In a microplate reader's drawer this piece joins rail runner, toothed belt and labware nest. Origin: middle of the runner's face; x along the travel, z up, depth outward from that face.

- Runner: M3 threads, 3.5 mm deep, at x=±10, z=±10.
- Belt: 6 mm wide, 2 to 8 mm deep, with runs at z=±5. The lower run passes freely. The upper run's ends sit in a grip, z=2.85 to 7.35 and 8.4 mm deep, whose lips, 34.1 mm apart, pull on the carrier's ends.
- Nest: a tail 34 mm long and 10 mm high, centred on z=0, its face 11 mm deep, with M3 threads at x=±10.
- At the end of travel an idler comes to x=19.7.

The belt pulls 35 N. Worst load: 80 N down on a tip rack, 178.5 mm along and 51 mm out from the tail's face, so 14.3 and 4.1 N m.

450 yearly.

The hard load is the 14.3 N m that tries to turn the nest on its mounting face. Two M3 screws 20 mm apart would each take 14,300 / 20 = 715 N sideways. So the nest's tail sits in a groove 10 mm high and 2 mm deep, which bears it over its full 34 mm; the screws take the 4.1 N m.

The block is 34 x 28 x 13 mm, milled from aluminium and anodised. Its length fits between the grip's lips with 0.05 mm at each end.

Two slots, 4.6 mm high and 8.5 mm deep, open toward the runner. The upper one holds the grip; the lower one clears the returning belt by at least 0.5 mm.

Between them a 3.5 mm recess sinks the 3 mm heads of the nest's screws below the runner's face. The four runner screws pass above and below the tail, so they are tightened with the nest fitted.

The model, in CadQuery:

```python
"""Carrier. Joins rail block, belt and nest. Origin: the middle of the block's face."""

import cadquery as cq

BLOCK_HOLES = [(a, b) for a in (-10, 10) for b in (-10, 10)]
BELT_SLOT = (2.8, 7.4)
BELT_SLOT_DEEP = 8.5

inner, outer = BELT_SLOT

carrier = cq.Workplane("XZ").rect(34, 28).extrude(13).edges("|Y").fillet(2)

# keys the nest
carrier = carrier.cut(cq.Workplane("XZ", origin=(0, -11, 0)).rect(34, 10).extrude(2))

# for the belt's grip, and its lower run
belt_slots = (
    cq.Workplane("XZ")
    .pushPoints([(0, s * (inner + outer) / 2) for s in (-1, 1)])
    .rect(34, outer - inner)
    .extrude(BELT_SLOT_DEEP)
)
carrier = carrier.cut(belt_slots)
carrier = carrier.cut(cq.Workplane("XZ").rect(34, 2 * inner).extrude(3.5))

holes = (
    cq.Workplane("XZ")
    .pushPoints(BLOCK_HOLES + [(-10, 0), (10, 0)])
    .circle(3.4 / 2)
    .extrude(13)
)
carrier = carrier.cut(holes)

result = carrier
```
